Design the cover that shuts a small gearmotor into its seat from below, on an indoor robot car, and lets it out again for service; 6,000 are needed a year. With the datum on the shaft axis at the gearbox's front face (x toward the wheel, z up, mm), the gearbox is 12 wide, 10 high and 9 long, its shaft bush is 4 across, the motor runs back to x −24 and the wheel's hub turns from x 1.9. Four posts end at z −5.1: two, 5 across, have 1.75 pilot holes at x −7.5, y ±9.2, and two have pegs, 2 across and 2 long, at x −21, y ±8.2; a foam pad, 12 × 6 × 1.5, centred at x −16, must be squeezed to 1.0 against the motor's flat underside, and pushes back with 9 N. A hand leaning on the car tips the motor's tail down with 25 N.

The cover must hold the motor without clamping it, because plastic kept bent would creep. So a flat 2 mm floor lies on the posts, 0.1 mm clear of the motor, and only the pad presses. The pad's bed is 0.9 mm deep, which leaves 1.0 mm for the foam.

It is moulded in ABS. Two 2.15 mm holes go over the pegs, and two 2.4 mm holes pass 2.2 mm tapping screws. When the motor's tail lands on the floor's rear edge with 25 N, the cover pries on the posts' front edges, 2.5 mm ahead of the screws, so each screw pulls with 25 × 19 / 2.5 / 2 = 95 N.

Walls 1.3 mm thick rise round the front of the gearbox and help to keep fingers and fluff off the gears. They start just ahead of the screw posts and have a lead-in. The front wall is an open fork, so the cover comes off downward past the bush and shaft with the wheel in place. It ends at x 1.4, 0.5 mm short of the hub.

The part in build123d (millimetres):

```python
"""Motor bracket. Shuts the motor into its seat and covers the gears. The origin lies over the gearbox's front face, level with the motor's top: 5 mm above the brief's datum on the shaft axis."""

from math import radians, tan
from build123d import *

DRAFT = 0.6
SIDES = (1, -1)
MOTOR_W = 12
MOTOR_H = 10
GEARBOX_L = 9
BUSH_D = 4
LEAD_IN = 0.4
BRACKET_PLAY = 0.1
SADDLE_T = 1.6
SADDLE_XS = (-GEARBOX_L - BRACKET_PLAY - SADDLE_T / 2, -21)  # x of the two ribs in the motor's seat; the pegs stand at the second
EAR_X = -7.5
EAR_Y = 9.2
EAR_HOLE = 2.4
PEG_Y = 8.2
PEG_D = 2
PEG_PLAY = 0.15
POST_L = MOTOR_H + BRACKET_PLAY
BRACKET_T, BRACKET_WALL, BRACKET_WALL_H, BRACKET_BEVEL, BRACKET_RIM = 2, 1.3, 9, 1.2, 2.8
BRACKET_W, BRACKET_FRONT = MOTOR_W + 2 * (BRACKET_PLAY + BRACKET_WALL), BRACKET_PLAY + BRACKET_WALL
PAD_X, PAD_L, PAD_W, PAD_R, PAD_T, PAD_SQUEEZE = -16, 12, 6, 1, 1.5, 0.5
PAD_Z = -MOTOR_H - PAD_T + PAD_SQUEEZE

floor, room_w = -POST_L, MOTOR_W + 2 * BRACKET_PLAY
back, shoulder = SADDLE_XS[1] - BRACKET_RIM, EAR_X + BRACKET_RIM
with BuildPart() as bracket:
    with BuildSketch(Plane.XY.offset(floor)):
        with Locations((back, 0)):
            Rectangle(BRACKET_FRONT - back, BRACKET_W, align=(Align.MIN, Align.CENTER))
    extrude(amount=-BRACKET_T)
    chamfer(bracket.edges().filter_by(Axis.X).group_by(Axis.Z)[0], BRACKET_BEVEL)
    with BuildSketch(Plane.XY.offset(floor)):
        with Locations(((back + shoulder) / 2, 0)):
            RectangleRounded(shoulder - back, 2 * (EAR_Y + BRACKET_RIM), BRACKET_RIM - 0.3)
    extrude(amount=-BRACKET_T)
    # Walls round the gearbox, with a lead-in
    with BuildSketch(Plane.XY.offset(floor)):
        with Locations((shoulder, 0)):
            Rectangle(BRACKET_FRONT - shoulder, BRACKET_W, align=(Align.MIN, Align.CENTER))
    extrude(amount=BRACKET_WALL_H, taper=DRAFT)
    with BuildPart(mode=Mode.SUBTRACT) as room:
        with BuildSketch(Plane.XY.offset(floor)):
            with Locations((-GEARBOX_L / 2, 0)):
                Rectangle(GEARBOX_L + 2 * BRACKET_PLAY, room_w)
        extrude(amount=BRACKET_WALL_H - 2 * LEAD_IN, taper=-DRAFT)
        extrude(room.faces().sort_by(Axis.Z)[-1], 2 * LEAD_IN, taper=-25)
    # Fork for the shaft's bush, with a lead-in
    with BuildSketch(Plane.YZ.offset(-1)):
        with Locations((0, -MOTOR_H / 2)):
            Circle(BUSH_D / 2 + BRACKET_PLAY)
            Trapezoid(BUSH_D + 2 * BRACKET_PLAY + MOTOR_H * tan(radians(5)), MOTOR_H / 2, 85, rotation=180, align=(Align.CENTER, Align.MAX))
    extrude(amount=BRACKET_FRONT + 1, mode=Mode.SUBTRACT)
    # Bed for the pad
    with BuildSketch(Plane.XY.offset(PAD_Z)):
        with Locations((PAD_X, 0)):
            RectangleRounded(PAD_L + 0.6, PAD_W + 0.6, PAD_R)
    extrude(amount=PAD_T, mode=Mode.SUBTRACT)
    with Locations([(EAR_X, s * EAR_Y) for s in SIDES]):
        Hole(EAR_HOLE / 2)
    with Locations([(SADDLE_XS[1], s * PEG_Y, floor) for s in SIDES]):
        CounterSinkHole((PEG_D + PEG_PLAY) / 2, (PEG_D + PEG_PLAY) / 2 + 0.3, BRACKET_T, 90)

result = bracket.part
```
